An electrician brings three mains cables into a rack panel at the rear. This part closes that opening, holds the cable glands, and comes off for wiring.

- Opening: 143 × 85 mm. M4 tapped holes at ±62.25 across and ±34.5 up from its centre, on two separately made supports.
- Glands: three, half-inch trade size, for 22.2 mm holes. Their locknuts inside are 27 mm across flats and must be free to turn.
- Free space behind: from 54 mm left to 55 mm right of the centre, and 40 mm up and down.
- Any entry not yet used stays closed to a finger, and opens on site with hand tools.
- The glands pass the cables' pull to this part.
- It needs an earth lead inside.
- Volume: 2,000 a year.

Knockouts meet the need for entries that are closed until used: a hammer and screwdriver open them, and no loose plugs are supplied. Each 22.2 mm slug is pushed 1.2 mm inwards through the 1.5 mm steel and hangs by small pips.

A locknut is 31.2 mm across its corners. Three in a row would need 94 mm and leave little room for a spanner, so they form a triangle: two at 37.5 mm either side and 14 mm up, one in the middle 14 mm down. The outer nuts then clear the obstructions by about 1 mm on the left and 2 mm on the right, and neighbouring nuts are over 15 mm apart. At least 16 mm of flat sheet surrounds each slug, so the knockout tool does not distort an edge.

The 142.5 × 84 mm plate is turret punched from DC01 and powder coated. Its four holes are 5 mm for M4, to take up the error between two supports. The earth stud is welded inside, so it needs no hole.

The part in FreeCAD (millimetres):

```python
"""Wiring cover."""

import FreeCAD as App
import Part
from FreeCAD import Vector

W = 432
H = 85
T = 1.5
LOOSE_M4 = 5
GAP = 0.5  # between the edges of two sheets
SCREW_X = W / 2 - 9
SEAM_X, SEAM, CORNER_R, PLATE_H = 72.5, 2, 3, H - 2 * GAP
COVER_W = W / 2 - SEAM_X - SEAM / 2
SCREW_INSET, SCREW_RISE = W / 2 - SCREW_X, 69
KNOCKOUTS, KNOCKOUT_D, KNOCKOUT_DEPTH = [(-37.5, 14), (37.5, 14), (0, -14)], 22.2, 1.2  # half-inch conduit


def rear_plate(width):
    plate = Part.makeBox(width, PLATE_H, T, Vector(-width / 2, -PLATE_H / 2, -T))
    corners = [
        e for e in plate.Edges
        if abs(e.Vertexes[0].Z - e.Vertexes[1].Z) > T / 2
    ]
    plate = plate.makeFillet(CORNER_R, corners)
    screw_x = width / 2 - SCREW_INSET
    holes = [
        Part.makeCylinder(LOOSE_M4 / 2, T + 2, Vector(x, y, -T - 1))
        for x in (-screw_x, screw_x)
        for y in (-SCREW_RISE / 2, SCREW_RISE / 2)
    ]
    return plate.cut(holes)


# The knockout tool leaves each slug hanging by pips; its rim is drawn whole
slugs = [
    Part.makeCylinder(KNOCKOUT_D / 2, T + KNOCKOUT_DEPTH, Vector(x, y, -T - KNOCKOUT_DEPTH))
    for x, y in KNOCKOUTS
]
recesses = [
    Part.makeCylinder(KNOCKOUT_D / 2, KNOCKOUT_DEPTH, Vector(x, y, -KNOCKOUT_DEPTH))
    for x, y in KNOCKOUTS
]
result = rear_plate(COVER_W).fuse(slugs).removeSplitter().cut(recesses).removeSplitter()

Part.show(result)
```
